Each motor of a six-rotor drone has a speed controller that rides on a frame tube. Design what holds it there.

- The tube is 18 mm carbon and must not be drilled any further. Datum: the tube's axis, with x measured from the rotor.
- A 2 mm spring pin, 18 mm long, already crosses the tube at x = 67, with its ends flush.
- The controller is a sleeved block 40 x 21 x 7.5 mm, weighing 14 g. It lies flat beside the tube from x = 44 to 84, its near face 11.5 mm from the tube's axis.
- Three motor leads enter at x = 44 and a supply plug at x = 84. Both ends must stay free.
- The controller gets warm, at up to 16 A for seconds, and needs air on its outer face.
- It must be possible to change a controller with the holder left on the tube.
- Rotor vibration is constant. Thirty a year.

The tube can't be drilled any further, so the holder grips it with an open ring and is bonded. The controller slides into a sleeve on the ring's side. Thirty odd-shaped pieces a year suit sintered PA12, built standing along the tube so that the ring flexes within its layers and not across them.

The ring's bore is 18.3 mm, with a 0.15 mm glue gap all round. Its mouth is 16.8 mm, so it springs open by 1.2 mm over the tube and can't drop off while the glue sets. The lips flare to lead it on. The ring covers the pin at x = 67, so the pin's ends must not stand proud of the tube when it goes on.

The sleeve is 8 x 21.5 mm inside, half a millimetre over the controller each way. It is only 20 mm long, from x = 57 to 77, which leaves 13 mm of the controller free at the leads and 7 mm at the plug. Three slots of 14 x 3 mm open the outer wall to the air. A bead of silicone keeps the controller in, and can be cut.

The part in FreeCAD (millimetres):

```python
"""Controller holder. A clip bonded on the tube, with a sleeve for a speed controller on the tube's +Y side."""

import math
import FreeCAD as App
import Part
from FreeCAD import Vector

TUBE_D = 18
GLUE_PLAY, SINTER_PLAY = 0.15, 0.5
ESC_W = 21
ESC_T = 7.5
ESC_Y = 11.5
HOLDER_FROM, HOLDER_L, HOLDER_WALL, HOLDER_MOUTH = 57, 20, 2, 16.8


def rounded_block(x, width, height, radius):
    """Block of the holder's length from x on, centred on y, with its upright edges rounded."""
    block = Part.makeBox(width, height, HOLDER_L, Vector(x, -height / 2, 0))
    return block.makeFillet(radius, [e for e in block.Edges if e.BoundBox.ZLength > HOLDER_L / 2])


# The section is drawn in XY, then stood up with its x along Y and its y along Z
holder = Part.makeCylinder(TUBE_D / 2 + HOLDER_WALL + 0.5, HOLDER_L)
holder = holder.fuse(rounded_block(0, ESC_Y + ESC_T + HOLDER_WALL, ESC_W + 2 * HOLDER_WALL - 1, 3)).removeSplitter()

# Tube bore and the mouth of the clip
mouth = math.sqrt((TUBE_D + 2 * GLUE_PLAY) ** 2 - HOLDER_MOUTH**2) / 2
bore = Part.Arc(Vector(-mouth, -HOLDER_MOUTH / 2, 0),
                Vector(TUBE_D / 2 + GLUE_PLAY, 0, 0),
                Vector(-mouth, HOLDER_MOUTH / 2, 0)).toShape()
lips = Part.makePolygon([
    Vector(-mouth, HOLDER_MOUTH / 2, 0),
    Vector(-mouth - 2, HOLDER_MOUTH / 2 + 0.6, 0),
    Vector(-mouth - 2, TUBE_D, 0),
    Vector(-TUBE_D, TUBE_D, 0),
    Vector(-TUBE_D, -TUBE_D, 0),
    Vector(-mouth - 2, -TUBE_D, 0),
    Vector(-mouth - 2, -HOLDER_MOUTH / 2 - 0.6, 0),
    Vector(-mouth, -HOLDER_MOUTH / 2, 0),
])
opening = Part.Face(Part.Wire([bore] + lips.Edges)).extrude(Vector(0, 0, HOLDER_L))
holder = holder.cut(opening)

# Sleeve for the controller
holder = holder.cut(rounded_block(ESC_Y, ESC_T + SINTER_PLAY, ESC_W + SINTER_PLAY, 1.5))

placement = App.Placement(Vector(HOLDER_FROM, 0, 0), App.Rotation(Vector(1, 1, 1), 120))
holder = holder.transformed(placement.toMatrix())

# cooling slots
slot_r = 3 / 2
slot_y = ESC_Y + ESC_T / 2
x1 = HOLDER_FROM + 3 + slot_r
x2 = HOLDER_FROM + HOLDER_L - 3 - slot_r
for z in (-5.5, 0, 5.5):
    a = Vector(x1, slot_y, z - slot_r)
    b = Vector(x2, slot_y, z - slot_r)
    c = Vector(x2, slot_y, z + slot_r)
    d = Vector(x1, slot_y, z + slot_r)
    outline = Part.Wire([
        Part.LineSegment(a, b).toShape(),
        Part.Arc(b, Vector(x2 + slot_r, slot_y, z), c).toShape(),
        Part.LineSegment(c, d).toShape(),
        Part.Arc(d, Vector(x1 - slot_r, slot_y, z), a).toShape(),
    ])
    holder = holder.cut(Part.Face(outline).extrude(Vector(0, ESC_T, 0)))

result = holder.removeSplitter()
Part.show(result)
```
